Eight pins around a nest lead a microplate into place when a robot lowers it up to 1 mm off, and three of them then serve as its fixed stops. Each stands in a 2.98 mm hole through a 7 mm aluminium plate, whose top face is zero; the hole's middle lies 2 mm outside the edge of the microplate at the stops and 2.8 mm at the other five, and the microplate rests 1 mm up with an edge about 3 mm high, while a lid that overhangs this edge by 0.12 mm comes down to 9.35 mm. A stop takes up to 14 N sideways when the nest brakes, saline may splash it, and the yearly need is 320.

The stops decide where every well lies, and plates slide down them all day, so wear matters more than strength. I take 420 stainless, turned, hardened and then ground. Its weak spot is saline, which pits it where it dries, so the pins are passivated after grinding, and a splash must be rinsed off with water and wiped dry the same day.

The stops' holes fix the head at 4 mm across, so that its flank just touches the plate's edge; the other five pins leave 0.8 mm. The flank is straight for the first 5 mm, more than the 4 mm up to which the resting plate bears. Above that it tapers over 6 mm to a 1.6 mm tip. At the top the flank has drawn back 1.2 mm, which catches a plate 1 mm off, and at the height of the lid's rim it has drawn back 0.87 mm, so a centred lid passes.

A 3 mm shank is pressed in, with a small chamfer to start it. It is 6 mm long and stays inside the 7 mm plate. The shoulder above it sets the height. At the shank's neck, 14 N x 4 mm over 2.65 mm³ is 21 MPa.

CAD program (build123d, mm):

```python
"""Guide pin."""

from functools import cache
from build123d import *

LEAD_IN = 0.5
GUIDE_D = 4
GUIDE_H = 11
GUIDE_TAPER = 6
GUIDE_SHANK = 6
GUIDE_SHANK_D = 3


def turned(points):
    """A body of revolution about z from its (radius, z) outline."""
    with BuildPart(mode=Mode.PRIVATE) as body:
        with BuildSketch(Plane.XZ):
            Polygon(*points, align=None)
        revolve(axis=Axis.Z)
    return body.part


@cache
def make_guide_pin():
    shank = GUIDE_SHANK_D / 2
    with BuildPart() as pin:
        add(turned([(0, -GUIDE_SHANK), (shank - 0.3, -GUIDE_SHANK), (shank, LEAD_IN - GUIDE_SHANK), (shank, 0), (GUIDE_D / 2, 0),
                    (GUIDE_D / 2, GUIDE_H - GUIDE_TAPER), (0.8, GUIDE_H), (0, GUIDE_H)]))
    return pin.part


result = make_guide_pin()
```
